This plate holds two plastic water tanks down in a cleaning robot and carries the lining above them. It must come off for tank changes. Yearly: 3,000.

Positions are x, y in mm from the body's centre, y rearward; heights from the plate's underside.
- Tank roofs are 8 below, with foam between.
- Necks: 214 × 96 slot shape at 0, −91; round 80 at −100, 52. Tanks stray by 2 sideways.
- Probe heads, 26 across: −171, −91 and −140, 152.
- Front supports have M5 threads at ±80, −188. The upright rear frame's front face is at y 244, with M5 screws at ±70, height 22.
- M5 studs go in at ±130, −91; ±183, −40; ±110, 182.
- Openings: cable grommet 64 × 34 at 0, −188; 25 hose at 126, −24; a 36 air hose bending down at 144, 54, toward 57° from x.
- The covers' side joint, at y 0, needs backing. Its inner face is at x ±264.

Eight threads, two necks and several hoses meet in this plate, so it is one laser-cut sheet of 5 mm S235. Five millimetres give every M5 stud a full diameter of thread, and the plate stays flat over the foam pads.

It leaves with four screws. In front it lies on the supports, held through 5.5 mm holes. At the rear two tabs fold up against the frame and are tapped at ±70. The rear screws are then reached from behind, clear of the tanks.

The neck openings are 2 mm larger all round, the tanks' own scatter, so a tank never hangs on the plate. The air hose gets a slot of 110 × 56 mm turned 57°, because it is still bending as it passes through. An ear on each side reaches out to 263 mm at y 0 and stops the covers' joint from being pushed in. The plate is powder coated.

The model, in CadQuery:

```python
"""Top plate. Here z counts from the floor, so the plate's underside lies at z 870; x and y are as in the brief."""

import math
import cadquery as cq

SIDES = (1, -1)
CLEARANCE = {3: 3.4, 4: 4.5, 5: 5.5, 6: 6.6, 8: 9, 10: 11}  # ISO 273 medium
SEAM_EAR = (263, 15)
FRAME_T = 5
TOP_T = 5
TOP_Z = 870
REAR_Y = 249
CABLE_SLOT = (64, 34)
RISER_Y = -188
TANK_PLAY = 4  # rotational mouldings stray by 1%
TANKS = {"recovery": {"at": (0, -91), "neck": (0, 0, 214, 96), "probe": (-171, 0)},
         "clean": {"at": (-70, 112), "neck": (-30, -60, 80, 80), "probe": (-70, 40)}}
LID_KNOB_X = 130
SPILL_DRAIN = (126, -24)
SPILL_HOLE = 28
TURBINE_AT = (160, 80)


def paired(points):
    """The points, and their mirror images across the middle plane."""
    return [(s * x, y) for s in SIDES for x, y in points]


def on_tank(name, x, y):
    """A point given from the tank's middle."""
    return TANKS[name]["at"][0] + x, TANKS[name]["at"][1] + y


COLLAR_POSTS = [(183, -40), (110, 182)]  # x, y
COLLAR_SCREWS = paired(COLLAR_POSTS)
LID_KNOBS = paired([on_tank("recovery", LID_KNOB_X, 0)])
PROBES = [on_tank(name, *tank["probe"]) for name, tank in TANKS.items()]
TOP_FRONT_SCREWS = paired([(80, RISER_Y)])
TOP_REAR_SCREWS = paired([(70, TOP_Z + 22)])  # x, z


def both_sides(points):
    return points + [(-x, y) for x, y in reversed(points)]


rear, top, (reach, ear) = REAR_Y - FRAME_T - 2 * TOP_T, TOP_Z + TOP_T, SEAM_EAR
slot_x, slot_y, slot_long, slot_wide = TANKS["recovery"]["neck"]
round_x, round_y, round_d, _ = TANKS["clean"]["neck"]

plate = (
    cq.Workplane("XY", origin=(0, 0, TOP_Z))
    .polyline(both_sides([(105, -214), (105, -172), (212, -172), (212, -ear - 15), (reach, -ear), (reach, ear), (212, ear + 15), (212, 165),
                          (160, rear - 6), (105, rear - 6), (105, rear), (38, rear), (38, rear - 16)]))
    .close()
    .pushPoints([on_tank("recovery", slot_x, slot_y)])
    .slot2D(slot_long + TANK_PLAY, slot_wide + TANK_PLAY)
    .pushPoints([on_tank("clean", round_x, round_y)])
    .circle((round_d + TANK_PLAY) / 2)
    .pushPoints([(TURBINE_AT[0] - 16, TURBINE_AT[1] - 26)])  # way of the air hose
    .slot2D(110, 56, 57)
    .pushPoints(COLLAR_SCREWS + LID_KNOBS)
    .circle(5 / 2)
    .pushPoints(TOP_FRONT_SCREWS)
    .circle(CLEARANCE[5] / 2)
    .pushPoints(PROBES)
    .circle(30 / 2)
    .pushPoints([SPILL_DRAIN])
    .circle(SPILL_HOLE / 2)
    .extrude(TOP_T)
)

cable_slot = (
    cq.Workplane("XY", origin=(0, RISER_Y, TOP_Z))
    .rect(*CABLE_SLOT)
    .extrude(TOP_T)
    .edges("|Z")
    .fillet(8)
)
plate = plate.cut(cable_slot)

# A bend and its straight leg, folded upward
inner, outer, leg = TOP_T, 2 * TOP_T, 26
bend_z = top + inner
c = math.sqrt(0.5)
flange = (
    cq.Workplane("YZ", origin=(38, 0, 0))
    .moveTo(rear, bend_z - outer)
    .threePointArc((rear + outer * c, bend_z - outer * c), (rear + outer, bend_z))
    .lineTo(rear + outer, bend_z + leg)
    .lineTo(rear + inner, bend_z + leg)
    .lineTo(rear + inner, bend_z)
    .threePointArc((rear + inner * c, bend_z - inner * c), (rear, bend_z - inner))
    .close()
    .extrude(105 - 38)
)
plate = plate.union(flange).union(flange.mirror("YZ"))

rear_holes = (
    cq.Workplane("XZ", origin=(0, REAR_Y, 0))
    .pushPoints(TOP_REAR_SCREWS)
    .circle(5 / 2)
    .extrude(10)
)
result = plate.cut(rear_holes)
```
